At the tip of a camera crane, two upright plates hang from a pivot, and a levelling rod on one of them keeps them upright. Between their lower ends we need a floor that carries the vibration mount and, below it, the camera head.

Use the centre of the underside as datum. The plates' inner faces are 202 mm apart and 204 mm long; each has three M8 screws at y -80, 0 and 80, 9.5 mm up. The mount's top plate lies flat against the underside and has six M8 threads on a 170 circle, the first at 30° from the x axis. An M12 safety bolt hangs through the centre, with a 19 mm sleeve pressing on the underside; it must hold the whole head if the mount fails.

The load is 0.85 kN down, with 260 N m in any direction under braking. Each kilogram here costs two of counterweight. Weatherproof finish, 4 a year.

The upright plates screw into the edges of this floor, so it must be thick enough for an M8 thread in its edge. A 19.05 mm plate of 6061 leaves 5.5 mm above and below the thread. Thinner plate with welded-on blocks would save a little weight, but it adds welding, which softens 6061 round the threads.

The edge screws hold their load. Sideways, 260 N m over 202 mm is 1.3 kN, plus half the weight: 1.7 kN on three screws. Fore and aft is harder, since only the plate with the levelling rod resists it: 260 N m over the 160 mm between its outer screws is 1.6 kN, plus a sixth of the weight: 1.8 kN on one screw. Tightened to 25 N m, an M8 clamps with some 15 kN, and at a friction of 0.15 that holds 2.2 kN without slipping.

Since mass matters here, I cut six 44 mm windows in a ring at 54 mm radius. They leave 10 mm webs between neighbours and a solid boss round the centre, 64 mm across, where the safety bolt and its sleeve bear. The mount's screw holes lie between the windows, with 20 mm of metal to spare.

The outline and windows are laser-cut, with 1 mm left on each of the two edges that the upright plates screw to. Those edges are then milled square, 202 mm apart: a laser can leave so thick an edge 0.3 mm out of square, which would lean a plate by 3 mm at the pivot, 185 mm up. The small holes and threads follow in a jig, and the plate is anodised.

CAD program (FreeCAD, mm):

```python
"""Nose base."""

import math

import FreeCAD as App
import Part
from FreeCAD import Vector

X, Z = Vector(1, 0, 0), Vector(0, 0, 1)
SIDES = (1, -1)


def sin(a):
    return math.sin(math.radians(a))


def cos(a):
    return math.cos(math.radians(a))


def circle_of(radius, count, z=0, start=0):
    return [Vector(radius * cos(a), radius * sin(a), z) for a in (start + 360 * k / count for k in range(count))]


T19 = 19.05
PITCH = {3: 0.5, 4: 0.7, 5: 0.8, 6: 1, 8: 1.25, 10: 1.5, 12: 1.75, 16: 2}
CORE = {3: 2.5, 4: 3.3, 5: 4.2, 6: 5, 8: 6.8, 10: 8.5, 12: 10.2, 16: 14}
CLEAR = {3: 3.4, 4: 4.5, 5: 5.5, 6: 6.6, 8: 9, 10: 11, 12: 13.5, 16: 17.5}
CRANK_X = 101
NOSE_L = 204
NOSE_BOLT_Y = (-80, 0, 80)
NOSE_WINDOWS = circle_of(54, 6, T19)
BASE_SCREWS = circle_of(85, 6, T19, start=30)


def drill(shape, spots, d, depth, way=Z):
    return shape.cut([Part.makeCylinder(d / 2, depth, p, way * -1) for p in spots])


def tap_blind(shape, spots, size, depth, way=Z):
    shape = drill(shape, spots, size, depth, way)
    return drill(shape, spots, CORE[size], depth + 3 * PITCH[size], way)


base = Part.makeBox(2 * CRANK_X, NOSE_L, T19, Vector(-CRANK_X, -NOSE_L / 2, 0))
base = drill(base, [Vector(0, 0, T19)], CLEAR[12], T19)
base = drill(base, NOSE_WINDOWS, 44, T19)
base = drill(base, BASE_SCREWS, CLEAR[8], T19)
for s in SIDES:
    base = tap_blind(base, [Vector(s * CRANK_X, y, T19 / 2) for y in NOSE_BOLT_Y], 8, 20, X * s)

result = base
Part.show(result)
```
